- The part a player's finger strikes in an arcade button; it works a switch and springs back.
- Datum: panel face on the axis, y toward the finger.
- Bore: 23 mm across at y 4.2 (the bezel's top), tapering 0.5° per side to its end at y −34.5. That end face can serve as the rest stop.
- Bottom stop: four ribs, tops at y −17.7, 1.5 mm wide, from radius 9.6 outward, at 45° to x.
- Floor, y −34.5 to −32.5: a window at each of ±x, 7 mm wide, from 8.1 mm out to the bore.
- Return spring: 10 mm outside, 8.8 inside, bears at y 5.5 at rest with 0.8 N.
- Switch button: 2.8×4 mm, top at (−9.7, −36.7, −0.8); trips 1.25 mm in, limit 2.4. Switch body starts at y −39.5.
- Travel 2.5 mm, 100 N blows, rim presses included. Top stays above the bezel.
- 1,000,000 a year, indoors.

The switch button is 9.7 mm off the axis, right where a window lets a leg through, so the leg itself works the switch. Two equal legs let the plunger go in either way round.

It is moulded in PA6, with a polished cavity for the dish, a core for the inside and slides for the hooks. The cup is 22.2 mm across at the top, with a dish 1.5 mm deep. Its top is at y 8.8 and still 2.1 mm above the bezel when pressed.

The skirt is 24 mm long, and its last 17 mm follow the bore's taper with 0.15 mm of play at full stroke. That holds a rim press to about 1 degree of tilt.

Each leg runs 19.3 mm beyond the skirt to a 0.8 mm hook. Springing it in strains it by 1.5 × 2.1 × 0.8 / 19.3² = 0.7%, which nylon bears easily. The foot starts 0.4 mm from the switch button and ends 0.7 mm short of the switch body.

The part in CadQuery (millimetres):

```python
"""Plunger. Its rim is y = 0 here; at rest that is y 8.8 from the panel face."""

import cadquery as cq
from math import atan, cos, radians, sin, tan

DRAFT = 0.5
SLOPE = tan(radians(DRAFT))
WALL = 2
BARREL_L = 34.5
BEZEL_H = 4.2
BORE_D = 23
BORE_END_R = BORE_D / 2 - SLOPE * (BEZEL_H + BARREL_L)
RING_D, RING_WALL, RING_H, RING_LEAD = 8.4, 1.2, 2.5, 0.5  # centres the spring's upper end
PLUNGER_D, PLUNGER_TOP = 22.2, 8.8
DISH_D, DISH_DEPTH, RIM_R = 20.4, 1.5, 0.7
CEILING, STROKE, SKIRT_L, SKIRT_WALL = 3.3, 2.5, 24, 1.4
GUIDE_AT, GUIDE_GAP = 7, 0.15  # from here on the skirt follows the bore's draft, so that it runs true
GUIDE_R = BORE_D / 2 - SLOPE * (BEZEL_H - PLUNGER_TOP + GUIDE_AT + STROKE) - GUIDE_GAP
LEG_IN, LEG_W = 9.2, 6.4
HOOK, HOOK_L, HOOK_LEAD = 0.8, 1.8, 0.5  # the hooks stand proud of the barrel's end, where fingers can pinch them
SPRING_D = 10


def spring_ring():
    return (
        cq.Workplane("XZ", origin=(0, -CEILING, 0))
        .circle(RING_D / 2)
        .extrude(RING_H)
        .faces("<Y")
        .chamfer(RING_LEAD)
        .faces("<Y")
        .workplane()
        .hole(RING_D - 2 * RING_WALL)
    )


r, inner = PLUNGER_D / 2, PLUNGER_D / 2 - SKIRT_WALL
hook_y, hook_r = -BARREL_L - PLUNGER_TOP, BORE_END_R + HOOK
foot_y, end_r = hook_y - HOOK_L, GUIDE_R - SLOPE * (SKIRT_L - GUIDE_AT)
leg_r = end_r - 0.05

# dished cup
dish_r = ((DISH_D / 2) ** 2 + DISH_DEPTH**2) / (2 * DISH_DEPTH)
dish_a = atan(DISH_DEPTH / (DISH_D / 2))
plunger = (
    cq.Workplane("XY")
    .moveTo(0, -DISH_DEPTH)
    .threePointArc(
        (dish_r * sin(dish_a), dish_r * (1 - cos(dish_a)) - DISH_DEPTH),
        (DISH_D / 2, 0),
    )
    .lineTo(r, 0)
    .lineTo(r + SLOPE * GUIDE_AT, -GUIDE_AT)
    .lineTo(GUIDE_R, -GUIDE_AT)
    .lineTo(end_r, -SKIRT_L)
    .lineTo(inner + SLOPE * SKIRT_L, -SKIRT_L)
    .lineTo(inner + SLOPE * WALL, -WALL)
    .lineTo(SPRING_D / 2 + 0.3, -CEILING)
    .lineTo(0, -CEILING)
    .close()
    .revolve(360, (0, 0, 0), (0, 1, 0))
)
plunger = plunger.edges(">Y").edges(cq.selectors.RadiusNthSelector(-1)).fillet(RIM_R)
plunger = plunger.edges("%CIRCLE").filter(lambda e: abs(e.Center().y + WALL) < 0.001).fillet(0.6)
plunger = plunger.union(spring_ring())

# a leg carries the skirt on, and ends in a hooked foot
leg_top_w = LEG_W - 2 * SLOPE * foot_y
leg_block = (
    cq.Workplane("ZX", origin=(LEG_IN + LEG_W / 2, foot_y, 0))
    .rect(LEG_W, LEG_W)
    .workplane(offset=-foot_y)
    .rect(leg_top_w, leg_top_w)
    .loft(ruled=True)
)
leg = (
    cq.Workplane("XY")
    .polyline([
        (RING_D / 2, foot_y),
        (hook_r - HOOK_LEAD, foot_y),
        (hook_r, hook_y - HOOK_L / 2),
        (hook_r, hook_y),
        (leg_r + SLOPE * (hook_y + SKIRT_L), hook_y),
        (leg_r, -SKIRT_L),
        (r - SKIRT_WALL / 2, -SKIRT_L),
        (r - SKIRT_WALL / 2, -WALL),
        (RING_D / 2, -WALL),
    ])
    .close()
    .revolve(360, (0, 0, 0), (0, 1, 0))
    .intersect(leg_block)
)

result = plunger.union(leg).union(leg.rotate((0, 0, 0), (0, 1, 0), 180))
```
